A breaker's overload release needs a current-carrying element that warms a bimetal strip. One is used per pole, 600,000 a year. Take y from the case's middle, negative toward the load, and z from the panel.

- Load conductor: brazed to an upright face at y -52.5, between z 26 and 35.
- Two flexible braids: welded on top of a level face at z 8, centred on y -32.5 and 3.5 mm either side of the middle.
- The bimetal lies on the upright face at y -49.5. Two 2 mm rivets at z 16, 6 mm apart, pass through it, this part and a steel yoke behind.
- A bracket 1 mm thick lies under the level part, on the case floor at z 4, held by a 3 mm rivet at y -40.
- About 7 W at 160 A, with the most heat at the bimetal's root.
- It reaches about 160 °C at 208 A.

7 W at 160 A means 7/160² = 0.27 mΩ. The path between braze and braids is only about 33 mm long. Copper would need a very thin section for that, so I use nickel silver at about 0.3 µΩm. A 12 x 3 mm section gives 0.3 x 33/36 = 0.28 mΩ.

The part is a plain L, stamped and bent once with a 3 mm inner radius. Its upright leg takes the load conductor on one face and the bimetal on the other. Its foot takes the braids on top and the bracket below.

The two 2.1 mm rivet holes cut the section from 36 to 23 mm². The current crowds there, so the hottest place is the bimetal's root, where the heat is wanted. These holes are pierced in the flat, before bending. Both lie in the upright leg at one height, so a bend's spread moves them together, and the yoke and the bimetal go with them. Their edges stay 4 mm clear of the bend. The punches are slimmer than the 3 mm sheet is thick, so they need close guiding.

The model, in FreeCAD:

```python
"""Heater. Resistance alloy: 0.28 milliohm between strap and braid, 7 W at 160 A, hottest at the bimetal's root"""

import FreeCAD as App
import Part
from FreeCAD import Vector

PITCH = 35
FLOOR = 4
STRAP_T = 3
HEATER_W = 12
HEATER_TOP = 35
DROP_Y = 51
LOAD_END = -29
PIN = 3
ROOT_RIVET = 2
ROOT_AT = (3, 16)
BRACKET_T = 1
RIVET_Y = -40


def two(x, y):
    return [(-x, y), (x, y)]


HEATER_Z = FLOOR + BRACKET_T


def bent(middle, t, width):
    """Strip along a middle line in YZ with one square corner, bent to an inner radius of one thickness."""
    start, corner, end = [Vector(-width / 2, y, z) for y, z in middle]
    u = (start - corner).normalize()
    v = (end - corner).normalize()
    diagonal = (u + v).normalize()
    inner, outer = t, 2 * t
    centre = corner + (u + v) * (inner + t / 2)

    a = start - v * (t / 2)
    b = centre - v * outer
    c = centre - u * outer
    d = end - u * (t / 2)
    e = end + u * (t / 2)
    f = centre - u * inner
    g = centre - v * inner
    h = start + v * (t / 2)
    outline = Part.Wire([
        Part.makeLine(a, b),
        Part.Arc(b, centre - diagonal * outer, c).toShape(),
        Part.makeLine(c, d),
        Part.makeLine(d, e),
        Part.makeLine(e, f),
        Part.Arc(f, centre - diagonal * inner, g).toShape(),
        Part.makeLine(g, h),
        Part.makeLine(h, a),
    ])
    return Part.Face(outline).extrude(Vector(width, 0, 0))


def root_holes():
    """For the two rivets through bimetal, heater and yoke."""
    return [
        Part.makeCylinder((ROOT_RIVET + 0.1) / 2, PITCH, Vector(x, -DROP_Y - PITCH / 2, z), Vector(0, 1, 0))
        for x, z in two(*ROOT_AT)
    ]


z = HEATER_Z + STRAP_T / 2
heater = bent([(-DROP_Y, HEATER_TOP), (-DROP_Y, z), (LOAD_END, z)], STRAP_T, HEATER_W)
for hole in root_holes():
    heater = heater.cut(hole)
heater = heater.cut(Part.makeCylinder((PIN + 0.1) / 2, 2 * STRAP_T, Vector(0, RIVET_Y, z - STRAP_T)))

result = heater
Part.show(result)
```
